Please design the ring that keeps two taper roller bearings apart on a link pin of a robot arm. There are four such pivots in each machine, so 1,200 rings a year.

The pin's journal is 35 mm. Both bearings are 35 × 62 × 18 mm, with the thick ends of their inner rings towards each other; those faces are flat from 37 to 47 mm diameter, and the rollers begin beyond. A lock nut clamps ring, spacer and ring against the pin's shoulder; allow 20 kN. The link's eye leaves 60 mm of depth for both bearings, the spacer and at least 15 mm of cover. The pivot rocks slowly, in grease. Wider spacing steadies the link, and its length must not vary under the nut.

The spacer is a plain ring, clamped and never sliding, so C45 turned from tube will do.

Its bore is 35.2 mm, which slips over the journal without steering the bearings. The outside is 44 mm: inside the 47 mm that the inner rings offer, and clear of the rollers. After the 0.5 mm chamfers its faces end at 43 mm, and those of the inner rings begin at 37 mm. They meet on about 377 mm², so 20 kN gives 53 MPa and the length holds.

At 6 mm long, it puts the two rows' centres 24 mm apart and leaves a grease space between them. The stack is then 42 mm, and 18 mm of the eye remains for the cover. All edges are chamfered, so no burr can hold a bearing ring off its seat.

The model, in build123d:

```python
"""Link spacer."""

import math
from build123d import *

UP = Vector(0, 0, 1)
FRONT = Vector(1, 0, 0)


def facing(at, out):
    return Plane(origin=at, x_dir=(0, 1, 0) if abs(out.X) > 0.99 else FRONT - out * out.X, z_dir=out)


LINK_BEARING = (35, 62, 18)
LINK_SPACER = 6


def outline(plane, points, radius=0):
    """A polygon. A third number rounds that corner; radius rounds all the others."""
    with BuildSketch(plane) as sketch:
        flat = [p[:2] for p in points]
        clockwise = sum(a[0] * b[1] - b[0] * a[1] for a, b in zip(flat, flat[1:] + flat[:1])) < 0
        Polygon(*(flat[::-1] if clockwise else flat), align=None)
        for p in points:
            if r := p[2] if len(p) > 2 else radius:
                fillet(min(sketch.vertices(), key=lambda v: math.dist((v.X, v.Y), p[:2])), r)
    return sketch.sketch


def turned(profile, at=(0, 0, 0), out=UP, mode=Mode.ADD):
    """Revolves a profile of (radius, height) about the line through at."""
    plane = facing(at, out)
    revolve(outline(Plane(plane.origin, plane.x_dir, -plane.y_dir), profile), Axis(plane.origin, out), mode=mode)


def tube_profile(bore, outside, length, edge=0.5):
    a, b = bore / 2, outside / 2
    return [(a + edge, 0), (b - edge, 0), (b, edge), (b, length - edge), (b - edge, length), (a + edge, length), (a, length - edge), (a, edge)]


def hole_profile(holes):
    r, (head, sunk) = holes.d / 2, holes.head
    if holes.kind == "seat":
        deep, angle = holes.lead
        return [(0, 0), (r + deep * math.tan(math.radians(angle)), 0), (r, -deep), (r, -holes.depth), (0, -holes.depth)]
    mouth = [(0, 0), (head / 2, 0), (head / 2, -sunk), (r, -sunk)] if head else [(0, 0), (r, 0)]
    if holes.kind == "tap" and holes.drilled > holes.depth:
        return mouth + [(r, -holes.depth), (holes.core / 2, -holes.depth), (holes.core / 2, -holes.drilled), (0, -holes.drilled)]
    return mouth + [(r, -holes.depth), (0, -holes.depth)]


def cut(*patterns):
    """Cuts each pattern of holes into the part that is being built."""
    tools = []
    for holes in patterns:
        tool = revolve(outline(Plane.XZ, hole_profile(holes)), Axis.Z, mode=Mode.PRIVATE).solid()
        tools += [facing(at, holes.out) * tool for at in holes.at]
    add(tools, mode=Mode.SUBTRACT)


def lathe_piece(profile, *holes):
    with BuildPart() as piece:
        turned(profile)
        if holes:
            cut(*holes)
    return piece.part


LINK_SPACER_RING = tube_profile(LINK_BEARING[0] + 0.2, 44, LINK_SPACER)

result = lathe_piece(LINK_SPACER_RING)
```
